Please design the rear end plate of a four-vane air motor. Datum: the face toward the rotor, on the rotor's axis; depths run rearward, angles in the direction of rotation, counterclockwise as seen from the rotor.

The plate slides into a 35 mm bore and closes a cylinder of the same size. A rubber gasket presses on it at depth 10. The rotor's 8 mm neck passes through. Its 17 x 6 mm bearing lies from depth 3.8 to 9.8 and must float lengthwise, with a wave washer (12.5 x 16.8 mm, 0.8 mm high as fitted) ahead of it.

Air at 6.2 bar arrives at radius 13 mm, 180 degrees, and goes on into a pocket in the cylinder, which is open from the 24 mm rotor out to radius 15.5 mm and runs from 180 to 205 degrees between the centres of its round ends, which have a radius of 2.5 mm. This entry sets the motor's speed and must equal a 4 mm hole. Some air must also get under the vanes, whose slots reach in to radius 4.2 mm, while they pass about 200 to 240 degrees. Leakage behind the plate must escape to the exhaust side, open at radius 12 to 14 mm, 45 degrees. A 2.5 mm spring pin at radius 14.7 mm, 150 degrees keys plate, cylinder and housing.

The rotor runs 0.04 mm away at 19,500 rpm. 20,000 a year.

With the rotor 0.04 mm away, flatness decides the process: C45 steel, turned, drilled and milled, then ground on the face and the outside. The plate is 34.97 mm across, a sliding fit in the bore, and 10 mm thick.

The bearing's seat is 17 mm H7, in which the bearing slides, and starts at depth 3, which leaves room for the washer ahead of the bearing. A shallow 12 mm relief surrounds the 8.6 mm hole, which clears the neck.

The air entry is a plain 4 mm hole, straight through, because its area sets the speed. From it a groove 2.5 mm wide and 1.2 mm deep leads to an arc at radius 6.5 mm, under the vanes, centred on 220 degrees. It leaves 1.8 mm of the 3 mm web over the seat and 1.3 mm over the relief.

The rotor covers the innermost 1 mm of the hole's mouth and leaves 10.2 of its 12.6 mm² open to the cylinder, as much as a 3.6 mm hole. So the face has a recess 3 mm wide and 2 mm deep, from the hole along radius 13.4 mm to 205 degrees, facing the cylinder's pocket. This adds 6 mm² and makes 16.2 mm², so that the hole itself is the narrowest place.

A 2 mm hole at 45 degrees vents the space behind. The pin is pressed into a 2.5 mm hole, so it cannot drop out during assembly.

CAD program (FreeCAD, mm):

```python
"""Rear plate."""

import math
import FreeCAD as App
import Part
from FreeCAD import Vector

STACK_PLAY = 0.03
B606 = (6, 17, 6)
SMALL_SEAT = B606[1]
LEAD_IN = 0.3
MOTOR_D = 35
FEED_R = 13
PLATE_T = 10
PLATE_WEB = 3
METERING_D = 4
VENT_D = 2
FEED_ANGLE = 180
CUT_OFF_ANGLE = 205
VENT_ANGLE = 45
KIDNEY_R = 6.5
KIDNEY_W = 2.5
KIDNEY_DEPTH = 1.2
KIDNEY_ANGLE = 220
KIDNEY_ARC = 45
RECESS_R = 13.4
RECESS_W = 3
RECESS_DEPTH = 2
DOWEL_D = 2.5
DOWEL_R = 14.7
DOWEL_ANGLE = 150


def polar(r, angle):
    return Vector(r * math.cos(math.radians(angle)), r * math.sin(math.radians(angle)), 0)


def turned(profile):
    """An (r, z) outline revolved about z."""
    points = [Vector(r, 0, z) for r, z in profile]
    face = Part.Face(Part.makePolygon(points + points[:1]))
    return face.revolve(Vector(0, 0, 0), Vector(0, 0, 1), 360)


def steps(start, *lengths):
    """The profile of a stepped bore: from start, each (diameter, end) in turn."""
    points = [(0, start)]
    for d, end in lengths:
        points += [(d / 2, points[-1][1]), (d / 2, end)]
    return points + [(0, points[-1][1])]


def arc_slot(r, angle, arc, width):
    """A round-ended slot along an arc about the origin, centred on angle."""
    start, end = angle - arc / 2, angle + arc / 2
    inner, outer = r - width / 2, r + width / 2
    start_tip = polar(r, start) + polar(width / 2, start - 90)
    end_tip = polar(r, end) + polar(width / 2, end + 90)
    arcs = [
        Part.Arc(polar(outer, start), polar(outer, angle), polar(outer, end)),
        Part.Arc(polar(outer, end), end_tip, polar(inner, end)),
        Part.Arc(polar(inner, end), polar(inner, angle), polar(inner, start)),
        Part.Arc(polar(inner, start), start_tip, polar(outer, start)),
    ]
    return Part.Face(Part.Wire([a.toShape() for a in arcs]))


def hole(d, at):
    return Part.makeCylinder(d / 2, PLATE_T, at - Vector(0, 0, PLATE_T))


DOWEL_AT, FEED_AT, VENT_AT = polar(DOWEL_R, DOWEL_ANGLE), polar(FEED_R, FEED_ANGLE), polar(FEED_R, VENT_ANGLE)
STACK_R, STACK_CHAMFER = (MOTOR_D - STACK_PLAY) / 2, 0.4
NECK_D = 8


def plate_bore(hole, seat):
    """Shaft hole, a relief for the inner ring, and the bearing's seat with its lead-in."""
    return [*steps(0, (hole, PLATE_WEB - 0.5), (seat - 5, PLATE_WEB), (seat, PLATE_T - 0.5))[:-1], (seat / 2 + LEAD_IN, PLATE_T), (0, PLATE_T)]


REAR_BORE = plate_bore(NECK_D + 0.6, SMALL_SEAT)
PLATE_OUTSIDE = [(STACK_R, 0), (STACK_R, PLATE_T - STACK_CHAMFER), (STACK_R - STACK_CHAMFER, PLATE_T)]

plate = turned([(0, 0), *[(r, -z) for r, z in PLATE_OUTSIDE], (0, -PLATE_T)])
plate = plate.cut(turned([(r, -z) for r, z in REAR_BORE]))
plate = plate.cut(hole(METERING_D, FEED_AT))
plate = plate.cut(hole(VENT_D, VENT_AT))  # lets air that passes the bearing out with the exhaust
plate = plate.cut(hole(DOWEL_D, DOWEL_AT))

# groove that leads air under the vanes; it runs aslant, so that they bridge it
kidney = arc_slot(KIDNEY_R, KIDNEY_ANGLE, KIDNEY_ARC, KIDNEY_W).extrude(Vector(0, 0, -KIDNEY_DEPTH))
run = polar(KIDNEY_R, KIDNEY_ANGLE) - FEED_AT
# the channel's square ends lie within the feed hole and the kidney
channel = Part.makeBox(run.Length, KIDNEY_W, KIDNEY_DEPTH, Vector(0, -KIDNEY_W / 2, -KIDNEY_DEPTH))
channel.Placement = App.Placement(FEED_AT, App.Rotation(Vector(1, 0, 0), run))

# recess that faces the cylinder's inlet pocket; it makes up for what the rotor covers of the feed hole
recess = arc_slot(RECESS_R, (FEED_ANGLE + CUT_OFF_ANGLE) / 2, CUT_OFF_ANGLE - FEED_ANGLE, RECESS_W).extrude(Vector(0, 0, -RECESS_DEPTH))

result = plate.cut(kidney.fuse(channel).removeSplitter()).cut(recess).removeSplitter()
Part.show(result)
```
